This piece stands upright on each side of a toy robot's chest and ties the chest's axles to the pin that carries a shoulder plate. Positions run along the piece from the lowest axle; all axes are parallel.

- 0 mm: cross axle, 4.75 mm over the tips, arms 1.85 mm, to be gripped.
- 8 mm: kit pin, 4.8 mm shank, 5.9 mm collar entering 0.8 mm. It also passes a 3.9 mm thick neighbour on the inner side and latches behind that.
- 16 mm: a cross axle that the neighbour already grips.
- 24 mm: a gripped place for one more axle, guided over nearly 8 mm, for other builds. It stays empty here.
- The inner neighbour covers the length up to 19.7 mm. This piece and the neighbour share one 8 mm layer, 4 mm each; the chest's skin lies 0.1 mm beyond it.
- Lifting the robot by the plate puts 6 N across the pin.
- Yearly need: 100,000.

The pin has to pass two pieces within one 8 mm layer, so this beam is 3.9 mm thick. It is an ABS moulding from a plain two-plate mould, since every hole runs in the opening direction.

The holes follow the list: cross, round, round, cross. The round hole at 16 mm is 4.9 mm, so the axle there passes and only the neighbour grips it. The round holes have 0.8 mm counterbores on both faces for the pin's collar.

A 3.9 mm hole alone would guide the last axle poorly. The neighbour ends at 19.7 mm, so a 7.2 mm boss fits beside it and rises 4 mm from the inner face. Beam and boss together guide the axle over 7.9 mm. The bore in the boss starts at 4.75 mm over the tips and widens outward. It steers the axle without adding grip, and the core draws out freely. Only the beam's own thickness grips.

The part in build123d (millimetres):

```python
"""Boss beam."""

from functools import cache
from itertools import product as pairs_of
from math import atan2, cos, degrees, hypot, radians, sin, tan
from build123d import *

PITCH = 8
WIDE = 7.4
THICK = 7.8
THIN = 3.9
HOLE = 4.9
RECESS = 6.2  # counterbore that takes a pin's lip or collar
RECESS_DEEP = 0.8
AXLE = 4.75
AXLE_ARM = 1.85
AXLE_GRIP = 0.06  # interference of a drafted axle hole on two opposite tips of the axle
AXLE_PLAY = 0.08  # over the arms' flanks and the other two tips, so that the hole can spring oval
TIGHT_HOLE = 4.85  # drafted hole that holds a pin tighter; this beam has none
DRAFT = 0.7
POCKET = [(-0.95, 2.7), (0, 1.35), (0.95, 2.7)]  # core between two holes of a beam
POCKET_DEEP = 2.4
Z = Vector(0, 0, 1)
CUT, KEEP = Mode.SUBTRACT, Mode.INTERSECT
BOTH = (1, -1)
SLOPE = tan(radians(DRAFT))


def outline(points, radius=0, sharp=()):
    """A polygon; with a radius its corners are rounded, but for those listed as sharp."""
    area = sum(a[0] * b[1] - a[1] * b[0] for a, b in zip(points, [*points[1:], points[0]]))
    with BuildSketch() as shape:
        Polygon(*(points if area > 0 else points[::-1]), align=None)
        if radius:
            fillet([v for v in shape.vertices() if all(hypot(v.X - x, v.Y - y) > 0.01 for x, y in sharp)], radius)
    return shape.sketch


def turned(points):
    """A solid of revolution about z from (radius, z) points."""
    with BuildPart() as part:
        with BuildSketch(Plane.XZ):
            add(outline(points))
        revolve(axis=Axis.Z)
    return part.part


def prism(sketch, plane, amount, taper=0, both=False):
    """The sketch laid on the plane and extruded; a taper narrows it away from the plane."""
    solids = []
    for face, way in pairs_of(sketch.faces(), BOTH if both else (1 if amount > 0 else -1,)):
        solid = Solid.extrude(face, Z * way * abs(amount))
        solids.append(solid.draft(solid.faces().filter_by(Axis.Z, reverse=True), Plane((0, 0, 0), z_dir=Z * way), taper) if taper else solid)
    return plane * (Part() + solids)


def rectangle(x0, x1, y0, y1):
    return outline([(x0, y0), (x1, y0), (x1, y1), (x0, y1)])


def slot(a, b, wide):
    with BuildSketch() as shape:
        with Locations(Location(((a[0] + b[0]) / 2, (a[1] + b[1]) / 2), degrees(atan2(b[1] - a[1], b[0] - a[0])))):
            SlotCenterToCenter(hypot(b[0] - a[0], b[1] - a[1]), wide)
    return shape.sketch


def disc(d, at=(0, 0)):
    with BuildSketch() as shape:
        with Locations(at):
            Circle(d / 2)
    return shape.sketch


@cache
def cross_bore(grip=AXLE_GRIP, wider=0):
    """The section of an axle hole: its two ends along x grip, and its flanks carry the torque."""
    half = (AXLE_ARM + AXLE_PLAY + wider) / 2
    with BuildSketch() as shape:
        add(disc(AXLE - grip + wider) & rectangle(-PITCH, PITCH, -half, half))
        add(disc(AXLE + AXLE_PLAY + wider) & rectangle(-half, half, -PITCH, PITCH))
    return shape.sketch


@cache
def pin_hole(thick=THICK, d=HOLE):
    """A pin hole along z, drafted from its middle; a friction seat, of any other size than these two, is straight."""
    floor, drafted = thick / 2 - RECESS_DEEP, d in (HOLE, TIGHT_HOLE)
    half = [(d / 2 + (floor * SLOPE if drafted else 0), floor), (RECESS / 2, floor), (RECESS / 2 + SLOPE, floor + 1), (0, floor + 1)]
    return turned([*[(d / 2, 0)] * drafted, *half, *[(r, -z) for r, z in half[::-1]]])


@cache
def cross_hole(thick=THICK):
    """An axle hole along z, drafted from its middle."""
    return prism(cross_bore(), Plane.XY, thick / 2 + 0.1, -DRAFT, both=True)


def beam(*legs, thick=THICK, side_d=HOLE):
    """Legs are (start, angle, holes). Holes: o pin, t tight pin, + axle, s pin from the side."""
    holes, gaps = {}, []
    with BuildSketch() as plan:
        for start, angle, kinds in legs:
            way = Vector(cos(radians(angle)), sin(radians(angle)))
            spots = [Vector(start) + way * PITCH * n for n in range(len(kinds))]
            holes |= {(round(p.X, 4), round(p.Y, 4)): kind for p, kind in zip(spots, kinds)}
            gaps += [Location((a + b) / 2, (0, 0, angle + turn)) for a, b, p, q in zip(spots, spots[1:], kinds, kinds[1:]) if "s" not in p + q for turn in (0, 180)]
            add(slot(tuple(spots[0]), tuple(spots[-1]), WIDE))
        nose = spots[-1].X if kinds[-1] == "s" else None
        if nose:
            add(rectangle(nose, nose + WIDE, -WIDE / 2, WIDE / 2))
    with BuildPart() as part:
        add(prism(plan.sketch, Plane.XY, thick / 2, DRAFT, both=True))
        if nose:
            add(prism(slot((-PITCH, 0), (nose - (THICK - WIDE) / 2, 0), THICK), Plane.XZ, PITCH, both=True), mode=KEEP)
        cores = [Pos(*at) * {"o": pin_hole(thick), "t": pin_hole(thick, TIGHT_HOLE), "+": cross_hole(thick), "s": Rot(90, 0, 0) * pin_hole(d=side_d)}[kind] for at, kind in holes.items()]
        if thick == THICK:
            pocket = prism(outline(POCKET), Plane.XY.offset(thick / 2), -POCKET_DEEP, DRAFT)
            cores += [gap * face * pocket for gap in gaps for face in (Rot(0, 0, 0), Rot(0, 180, 0))]
        add(cores, mode=CUT)
    return part.part


def straight(holes, thick=THICK):
    return beam(((0, 0), 0, holes), thick=thick)


with BuildPart() as part:
    add(straight("+oo+", THIN))
    with Locations((3 * PITCH, 0, 0)):
        add(prism(disc(WIDE - 0.2), Plane.XY.offset(THIN / 2), PITCH / 2, DRAFT))
        add(prism(cross_bore(wider=AXLE_GRIP), Plane.XY.offset(THIN / 2), PITCH, -DRAFT), mode=CUT)

result = part.part
```
